An encoder with its own bearings rides on the end of a motor shaft. Something must stop its body from turning, yet let it follow the shaft, which runs out by up to 0.046 mm at 5000 rpm and grows lengthwise as it warms. The push on the encoder's bearings must stay under 5 N. Work from the shaft axis. The encoder's body has two bosses, 4.8 across, at (0, ±17.5), for 2.2 mm screws. The motor's rear shield has two 7 mm pads at (±28, 0) for M3 pan-head screws. Its pads face the other way and lie 0.3 mm further along the shaft than the bosses' ends. At assembly the encoder is turned up to 3 degrees either way to set its zero, then locked. The body's bearing boss, 25 across, stands in the middle. Stay inside radius 33.5. 95 °C, dry; 50,000 a year.

A flat cross coupling does this in one piece: a frame with four slim leaves. Two run along x and carry the encoder's eyes, two run along y and carry the feet. Each pair bends to run-out in one direction. Turning the encoder would pull all four endwise, where they are stiff.

It is blanked from hard 301 strip, 0.3 thick to suit the step between bosses and pads. Leaves are 0.8 wide in a 33 span. The feet's leaves are the stiffer, with 11.5 free on each side: 4 x 12EI/L³ is 79 N/mm, so 0.046 of run-out pushes with 3.6 N. The bending stress is about 160 MPa, low for spring-hard strip that bends at every turn.

The feet have slots 3.4 wide with 3 mm of travel, which at radius 28 gives the 3 degrees each way. The outline ends at radius 32.5.

The model, in FreeCAD:

```python
"""Spring plate. A cross coupling: its leaves give to the shaft's run-out (under 80 N per mm) and growth, and are stiff about the shaft.
The feet's slots trim the encoder 3 degrees each way."""

import FreeCAD as App
import Part
from FreeCAD import Vector

M3_CLEAR = 3.4
M2_CLEAR = 2.4
POST_R = 17.5
SPRING_T = 0.3
SPRING_SCREW_R = 28
SPRING_TRIM = 3
SPRING_FRAME, SPRING_D, SPRING_FOOT, SPRING_EYE_D = (50, 56), 65, (7.6, 10), 5.2
LEAF_W, LEAF_SPAN, LEAF_SLITS = 0.8, 33, (3.1, 1.7)  # the slits beside the eyes' leaves and beside the feet's


def both_sides(at, z=0):
    return [Vector(side * at[0], at[1], z) for side in (-1, 1)]


def upright_edges(shape):
    return [e for e in shape.Edges if e.BoundBox.ZLength > SPRING_T / 2]


def block(width, length, at=Vector(0, 0, 0), radius=0):
    """A plate-thick block centred on a point, with its corners rounded."""
    box = Part.makeBox(width, length, SPRING_T, at - Vector(width / 2, length / 2, 0))
    return box.makeFillet(radius, upright_edges(box)) if radius else box


def slot(spacing, width, at):
    """A plate-thick slot along y."""
    r, h = width / 2, spacing / 2
    a, b = Vector(r, -h, 0), Vector(r, h, 0)
    c, d = Vector(-r, h, 0), Vector(-r, -h, 0)
    wire = Part.Wire([
        Part.LineSegment(a, b).toShape(),
        Part.Arc(b, Vector(0, h + r, 0), c).toShape(),
        Part.LineSegment(c, d).toShape(),
        Part.Arc(d, Vector(0, -h - r, 0), a).toShape(),
    ])
    return Part.Face(wire).extrude(Vector(0, 0, SPRING_T)).translated(at)


def spring_outline():
    """The frame, with a foot on each side."""
    outline = block(*SPRING_FRAME).common(Part.makeCylinder(SPRING_D / 2, SPRING_T))
    feet = [block(*SPRING_FOOT, at) for at in both_sides((SPRING_SCREW_R, 0))]
    outline = outline.multiFuse(feet).removeSplitter()
    return outline.makeFillet(1, upright_edges(outline))


def spring_windows():
    """What frees the four leaves: two along x that carry the encoder's eyes, and two along y that carry the feet."""
    eye_slit, foot_slit = LEAF_SLITS
    eye_slit_y = (2 * POST_R + LEAF_W + eye_slit) / 2
    foot_slit_x = (SPRING_FRAME[0] - 2 * LEAF_W - foot_slit) / 2
    windows = [block(LEAF_SPAN, 2 * POST_R - LEAF_W, radius=0.8)]
    for side in (-1, 1):
        windows.append(block(LEAF_SPAN, eye_slit, Vector(0, side * eye_slit_y, 0), 0.8))
        windows.append(block(foot_slit, LEAF_SPAN, Vector(side * foot_slit_x, 0, 0), 0.8))
    eyes = [Part.makeCylinder(SPRING_EYE_D / 2, SPRING_T, Vector(0, y, 0)) for y in (POST_R, -POST_R)]
    return [window.cut(eyes) for window in windows]


plate = spring_outline().cut(spring_windows())
plate = plate.makeFillet(0.5, [e for e in upright_edges(plate) if abs(e.CenterOfMass.x) < SPRING_EYE_D])

holes = [Part.makeCylinder(M2_CLEAR / 2, SPRING_T, Vector(0, y, 0)) for y in (POST_R, -POST_R)]
slots = [slot(SPRING_TRIM, M3_CLEAR, at) for at in both_sides((SPRING_SCREW_R, 0))]
plate = plate.cut(holes + slots)

result = plate
Part.show(result)
```
